To trim a small ROV we want two equal weights that the crew can move about on its bottom panel. Each should weigh 100 to 120 g in fresh water.

From the vehicle's centre, the panel has M5 threads at x 85, 105 and 125, y 88, and the same mirrored to all four corners. The panel is 12 mm thick and ends at x 150. Inboard of x 56 it is notched away outside y 64. A weight must lie fully on the panel at every one of these positions, held by a single screw from above. Overhead, the lamps' leads cross 22 mm above the panel and can be pushed aside; the nearest hard part is over 40 mm up.

It stays under water for hours, next to plastic, and gets handled with wet fingers. Four a year.

A weight under water should be dense and need no coating. Stainless 316 plate does both; lead would be smaller but soft and unpleasant to handle. The outline is laser-cut, the hole drilled and the edges tumbled smooth.

The thread positions set the length. With the hole in the middle, 50 mm reaches from x 60 to 110 at the inner thread, clear of the notch at 56. At the outer thread it ends at 150, flush with the panel.

With 40 mm of width, 8 mm of thickness and 6 mm corners the volume is 15.6 cm³. That is 125 g in air and 109 g in water. An M5 × 20 screw through the 5.5 mm hole then has 12 mm left, the panel's full thickness.

The model, in FreeCAD:

```python
"""Ballast, about the axis of its hole; z is from its underside, which lies on the panel."""

import FreeCAD as App
import Part
from FreeCAD import Vector

CLEAR = {2.2: 2.5, 2.9: 3.2, 3: 3.4, 4: 4.5, 4.2: 4.5, 5: 5.5, 6: 6.6, 10: 10.2, 12: 12.3}
BALLAST = (50, 40, 8)


def rod(d, start, end, at=(0, 0)):
    return Part.makeCylinder(d / 2, abs(end - start), Vector(at[0], at[1], min(start, end)))


def slab(length, width, radius, start, end, at=(0, 0)):
    height = abs(end - start)
    corner = Vector(at[0] - length / 2, at[1] - width / 2, min(start, end))
    box = Part.makeBox(length, width, height, corner)
    uprights = [e for e in box.Edges if e.BoundBox.ZLength > height / 2]
    return box.makeFillet(radius, uprights)


weight = slab(BALLAST[0], BALLAST[1], 6, 0, BALLAST[2])
weight = weight.cut(rod(CLEAR[5], 0, BALLAST[2]))

result = weight
Part.show(result)
```
